Design the plate that closes the top of a robot's steel column and gives the arm its seat. The column is a 140 mm square tube, centred under it.

On top sits the arm's own plate, 190 mm square and also centred. It has M10 threads, 23 mm deep, at (±83, ±50) and (±50, ±83) mm from the axis. It has a 60 mm cable hole in the middle, and two 8 mm dowels that stand 10.5 mm out of its underside at (-28.7, 69.3) and (28.7, -69.3). The arm is put on complete, and can be fixed only from below.

A hard stop brings 1,150 N m of tilting moment. The seat must be flat and square to the column, or the arm leans. The cover round it leaves an opening 222 mm wide, from 96 mm in front of the axis to 130 mm behind. Yearly need: 120.

Welding pulls a plate out of flat, so I let it happen first and machine afterwards. The head is laser cut from 20 mm S235 and welded to the column. Then its top is faced to 19 mm, and the screw and dowel holes are drilled and reamed in the same state.

The dowel holes are blind. They reach from 65.3 to 73.3 mm off the middle, and the tube's face is at 70 mm, so if they went right through, drill and reamer would run into its wall and weld. They are drilled 14 mm deep from the top and reamed to 12 mm, which is enough for the dowels' 10.5 mm. The drill's point stops more than 2 mm above the tube.

M10 x 40 screws come up from below. They pass 19 mm of plate and hold 21 mm in the arm plate's threads. Each lies 97 mm from the axis, and with the tilt straight over it, it sees 1,150,000 x 97 / (4 x 83² + 4 x 50²) = 3.0 kN, far less than an M10 clamps with.

Their 16 mm heads lie 5 mm clear of the tube's faces, so the weld round the tube must stay smaller than that.

The outline is 206 x 210 mm. It covers the whole arm plate, ends 1 mm behind the front limit, and leaves 8 mm at each side of the opening.

The model, in build123d:

```python
"""Column head."""

import math
from build123d import *

CLEAR = {3: 3.4, 4: 4.5, 5: 5.5, 6: 6.6, 8: 9, 10: 11, 12: 13.5}
ARM_PLATE = 190
FOOT_CIRCLE = 150
FOOT_SCREWS = 8
CABLE_WAY = 60
DOWEL_D = 8
DOWEL_REAM = 12
DOWEL_DRILL = (7.8, 14)  # blind, as the column's wall and weld lie below
PLATE_SCREW = (83, 50)
HEAD_PLATE = (206, 210)
COLUMN_PLATE_T = 20
HEAD_T = COLUMN_PLATE_T - 1  # faced after welding
UNDER_TOP = (Align.CENTER, Align.CENTER, Align.MAX)


def circle_of(d, count, start=0):
    """Points spaced evenly on a circle."""
    turns = [math.radians(start + 360 * k / count) for k in range(count)]
    return [(d / 2 * math.cos(a), d / 2 * math.sin(a)) for a in turns]


def corners_of(w, h, x=0, y=0):
    return [(x + i * w / 2, y + k * h / 2) for i in (-1, 1) for k in (-1, 1)]


def holes(face, spots, d, depth):
    """Plain holes that go into a face, against its z."""
    with Locations(face), Locations(*spots):
        Cylinder(d / 2, depth, align=UNDER_TOP, mode=Mode.SUBTRACT)


def dowel_spots():
    return circle_of(FOOT_CIRCLE, 2, 90 + 180 / FOOT_SCREWS)


def plate_spots():
    return corners_of(2 * PLATE_SCREW[0], 2 * PLATE_SCREW[1]) + corners_of(2 * PLATE_SCREW[1], 2 * PLATE_SCREW[0])


with BuildPart() as head:
    with BuildSketch(), Locations((0, (HEAD_PLATE[1] - ARM_PLATE) / 2)):
        RectangleRounded(*HEAD_PLATE, 4)
    extrude(amount=-HEAD_T)
    for spots, d in (([(0, 0)], CABLE_WAY), (plate_spots(), CLEAR[10])):
        holes(Plane.XY, spots, d, HEAD_T)
    holes(Plane.XY, dowel_spots(), DOWEL_D, DOWEL_REAM)
    holes(Plane.XY, dowel_spots(), *DOWEL_DRILL)

result = head.part
```
